The port water jet of a rescue buoy needs a left-handed impeller that absorbs about 1.5 N m at 4,500 rpm and also drives astern. It must survive 2.8 N m and 170 N of thrust in sandy sea water. It runs in a duct of 118 mm bore. Distances are aft from the shaft's 22 mm shoulder. The seat is 11.96 mm in diameter and ends at 22 mm; an M10 thread starts at 25 mm, for a washer and locknut. A 3 mm cross pin at 3 mm stands out on one side only, to 11 mm from the axis. The starboard shaft's pin stands out 2 mm on both sides, and this impeller must not seat on it. The boat's top speed is a little over 3 m/s. We build 600 buoys a year, with one of these in each.

Twisted blades on a small hub, 600 times a year, suit investment casting in A356. Only the bore needs machining, reamed to 12 mm.

The diameter is 116 mm, which leaves about 1 mm at the tips. A pitch of 50 mm gives 75 x 0.05 = 3.75 m/s at 4,500 rpm, just above the boat's speed. Three blades widen to 38 mm and thin from over 5 mm at the hub to 1.9 mm at the tip, measured along the axis. Both edges are 1 mm thick, because either may lead. At the root, 57 N a blade on a 31 mm lever gives about 40 MPa, low for this alloy.

The hub is 22 mm across to match the shoulder. It is 24 mm long, so the washer clamps it and not the end of the seat. A slot 3.6 mm wide and 5 mm deep opens to one side only. It takes the port pin, and the starboard pin's second end holds the hub off.

CAD program (build123d, mm):

```python
"""Left impeller."""

import math
from build123d import *

EDGE = 0.5
PIN_ROOM = 3.6
HUB_D = 22
IMPELLER_L = 24
IMPELLER_BORE = 12
PIN_L = 16
PIN_SLOT_DEPTH = 5
PIN_SHIFT = 3
IMPELLER_D, BLADES, BLADE_PITCH, BLADE_EDGE, BLADE_CORNER_R, BLADE_ROOT_R, BLADE_TURN = 116, 3, 50, 1, 10, 1, 8  # sized to the motor's rated torque
BLADE_ROWS = [(6, 16, 6.4), (13, 24, 5.4), (22, 30, 4.4), (34, 35, 3.4), (47, 38, 2.5), (60, 38, 1.8)]  # distance from the axis, width seen from astern, axial thickness
UP = (Align.CENTER, Align.CENTER, Align.MIN)


def turned(*points):
    """A solid of revolution about z, from (radius, z) corners."""
    with BuildPart() as body:
        with BuildSketch(Plane.XZ):
            Polygon(*points, align=None)
        revolve(axis=Axis.Z)
    return body.part


def batten(points):
    return Edge.make_spline(list(points), parameters=list(range(len(points))))


def blade_z(angle):
    """The height of a blade's middle surface, at this angle from its centre line."""
    return IMPELLER_L / 2 + BLADE_PITCH * angle / 360


def blade_side(x, wide, thick, way):
    """The face or the back of a foil section, which thins to both edges, since the blade drives both ways."""
    return [(u * wide / 2, blade_z(math.degrees(math.atan2(u * wide / 2, x))) + way * (thick - (thick - BLADE_EDGE) * u * u) / 2) for u in (k / 3 for k in range(-3, 4))]


def impeller_casting(shift):
    """Right-handed, with a slot for a pin that lies so far off centre."""
    with BuildPart() as blade:
        for row in BLADE_ROWS:
            face, back = blade_side(*row, 1), blade_side(*row, -1)
            with BuildSketch(Plane.YZ.offset(row[0])):
                make_face([batten(face), Edge.make_line(face[-1], back[-1]), batten(back), Edge.make_line(back[0], face[0])])
        loft()
        with BuildSketch() as plan:
            Circle(IMPELLER_D / 2)
            Rectangle(IMPELLER_D, BLADE_ROWS[-1][1] + 2 * BLADE_EDGE, align=(Align.MIN, Align.CENTER), mode=Mode.INTERSECT)
            fillet(plan.vertices().filter_by(lambda v: v.X > 1 and abs(v.Y) > 1), BLADE_CORNER_R)
        extrude(amount=IMPELLER_L, mode=Mode.INTERSECT)
    with BuildPart() as impeller:
        Cylinder(HUB_D / 2, IMPELLER_L, align=UP)
        with PolarLocations(0, BLADES, start_angle=BLADE_TURN):
            add(blade.part)
        fillet(impeller.edges().filter_by(lambda e: abs(math.hypot((e @ 0.5).X, (e @ 0.5).Y) - HUB_D / 2) < 0.01 and e.geom_type != GeomType.CIRCLE), BLADE_ROOT_R)
        with Locations((shift, 0)):
            Box(PIN_L + 1, PIN_ROOM, 2 * PIN_SLOT_DEPTH, mode=Mode.SUBTRACT)
    return impeller.part


def bored_impeller(shift):
    r = IMPELLER_BORE / 2
    with BuildPart() as impeller:
        add(impeller_casting(shift))
        add(turned((0, 0), (r + EDGE, 0), (r, EDGE), (r, IMPELLER_L), (0, IMPELLER_L)), mode=Mode.SUBTRACT)
    return impeller.part


with BuildPart() as impeller:
    add(bored_impeller(PIN_SHIFT))
    mirror(about=Plane.XZ, mode=Mode.REPLACE)

result = impeller.part
```
